The battery of our drone has a switch under its roof, and the user needs something to press. The roof is flat there and 1.2 mm thick, with a 9.3 mm round hole. Measured down from its outer face on the hole's axis, the switch's plunger begins at 4.9 mm. The plunger is 3.5 mm across, travels 0.25 mm and needs 1.6 N.

Packing, bags and other kit will lie on the roof, and none of that may switch the pack on. Nor may tolerances hold the switch down by themselves. The button goes in from inside before the board is fitted, and can't be allowed to fall out afterwards. Nothing else stands within 9 mm of the axis but a 2.6 mm battery lead, which passes 7 mm from it and about 5 mm below the roof's outer face. Lithium cells sit below, so the material has to be flame-retardant. Yearly need: 100,000.

I make it a loose cap that rests on the plunger, captive between roof and switch, so it needs no spring, clip or glue. It is injection moulded in flame-retardant PC-ABS.

The cap is 9 mm across, with 0.15 mm all round in the hole. Its face lies 0.5 mm below the roof, so a flat thing laid on top can't press it, while a fingertip can. So can a soft bag or the corner of some kit, since 1.6 N is the weight of only 160 g: the recess alone doesn't keep the pack off. So I ask the battery board's designer to let the pack switch on only at a short press followed within 1 s by one held for 2 s, as is common on drone packs; a load that just lies there then counts as a single press and does nothing, and a knock long before it doesn't count. The need is met only with that setting.

An 11 mm flange, 1 mm thick, keeps it from coming out. It sits 0.45 mm under the roof. That gap absorbs the tolerances of board, switch and cover, so the roof never pushes the button down on its switch; the cost is that the button can lift and tick slightly.

A central stem, 2.6 mm across at its end, lands within the 3.5 mm plunger. Round the stem the underside is hollowed, which leaves a 1.3 mm face. The stem is 2.8 mm across where it meets that face; if solid, it would be over twice as thick, and a sink mark would show in the middle of the button. So a 1.2 mm hole is cored 3.1 mm up the stem, as far as the face, and leaves walls of 0.7 to 0.8 mm.

CAD program (CadQuery, mm):

```python
"""Power button, about its own axis. z runs up; the roof's outer face lies at z = 78."""

import cadquery as cq

CROWN = [  # top of hood and battery: y, then (x, z) from the middle outward
    (-75, [(0, 72), (9, 71.2), (17.7, 70.3), (26, 66)]),
    (-45, [(0, 77), (9, 76.6), (16.5, 74.6), (26, 67.2)]),
    (-12, [(0, 78), (9, 78), (16, 75.5), (26, 66.2)]),
    (64, [(0, 78), (9, 78), (16, 75.5), (26, 66.2)]),
    (100, [(0, 73), (9, 73), (16, 70.5), (26, 61.2)]),
]
BATTERY_BOARD = (13, 34, 93, 66.5, 1.6)  # half width, front, back, underside, thickness
BATTERY_WALL = 1.2
BUTTON_D = 9
BUTTON_SINK = 0.5
SWITCH_H = 5
BUTTON_PLAY = 0.45

ROOF_Z = CROWN[2][1][0][1]
ROOF_INSIDE_Z = ROOF_Z - 1.02 * BATTERY_WALL

stem, z = sum(BATTERY_BOARD[3:]) + SWITCH_H, ROOF_INSIDE_Z - BUTTON_PLAY
r, top = BUTTON_D / 2, ROOF_Z - BUTTON_SINK

# the stem is cored up to the face, which would sink over a solid one
button = (
    cq.Workplane("XZ")
    .moveTo(0, top - 1.3)
    .lineTo(0.57, top - 1.3)
    .lineTo(0.6, stem)
    .lineTo(1.3, stem)
    .lineTo(1.4, top - 1.3)
    .lineTo(r - 1.2, top - 1.3)
    .lineTo(r - 1.15, z - 1)
    .lineTo(r + 1, z - 1)
    .lineTo(r + 1, z)
    .lineTo(r, z)
    .lineTo(r, top - 0.4)
    .tangentArcPoint((r - 0.4, top), relative=False)
    .lineTo(0, top)
    .close()
    .revolve(360, (0, 0, 0), (0, 1, 0))
)

result = button
```
